A hydraulic damper's end cap sits inside the open end of an aluminium cylinder. This part holds it there. Depths run inward from the cylinder's end.

- Cylinder: M30 × 1 internal thread, 8.5 mm deep; 33.2 mm outside.
- The cap's tube, 25 mm in diameter, passes through the part. Its shoulder, 27.94 mm in diameter, faces outward at 7.5 mm.
- In use the cap is pulled outward with 2.5 kN in hard walking and 5.8 kN at worst; the joint must not open.
- Outside the cylinder there is room for 6 mm, within 32 mm diameter.
- It must be tightened with the tube in place, and come off again for service.
- 3 million load cycles; splashes of water; 8,000 a year.

With a tube through its middle and a thread round its outside, the part has to be a ring nut, and the tool has to reach it from the end.

The ring is 10.5 mm long: 7.5 mm reach in to the shoulder and 3 mm stay outside as a collar. Four slots, 3 mm wide and 2 mm deep, cut the collar's end for a tubular socket with four lugs, which goes over the tube. The ring is only 1.7 mm thick there: at 40 N m four lugs press on the slots' walls with about 220 MPa, but the single nose of a hook spanner would press with about 875 MPa and crush the aluminium, which yields at about 500 MPa. The collar is 28.6 mm across, smaller than the thread.

Tightened to 40 N m with a nut factor of 0.157, an M30 thread clamps with about 8.5 kN. That is more than the 5.8 kN pull, so the joint stays shut and the thread sees little of the cycling. About 6 mm of full thread carry it. A locking compound that hand tools can break keeps it tight.

The bore is 25.2 mm, 0.1 mm clear of the tube all round. 7075-T6 matches the cylinder's expansion. It is turned and threaded on the bar, faced and slotted.

The model, in build123d:

```python
"""Cap nut."""

from build123d import *

LEAD = 0.4  # lead-in chamfers
CAP_THREAD = 30
CAP_OD = 25
NUT_L, NUT_COLLAR, NUT_SLOT, NUT_SLOT_DEPTH = 10.5, 3, 3, 2
LOW = (Align.CENTER, Align.CENTER, Align.MIN)


def profile(*points):
    """A closed outline in the side plane: half a section to revolve, or a shape to extrude across."""
    with BuildSketch(Plane.XZ) as sketch:
        Polygon(*points, align=None)
    return sketch.sketch


# z = 0 is its slotted end
thread, bore = CAP_THREAD / 2, CAP_OD / 2 + 0.1
with BuildPart() as nut:
    revolve(profile((bore, 0), (thread - 0.7, 0), (thread - 0.7, NUT_COLLAR), (thread, NUT_COLLAR + 0.7), (thread, NUT_L - 0.7), (thread - 0.7, NUT_L), (bore + LEAD, NUT_L),
                    (bore, NUT_L - LEAD)), Axis.Z)
    with PolarLocations(0, 2, angular_range=180):
        Box(2 * CAP_THREAD, NUT_SLOT, NUT_SLOT_DEPTH, align=LOW, mode=Mode.SUBTRACT)

result = nut.part
```
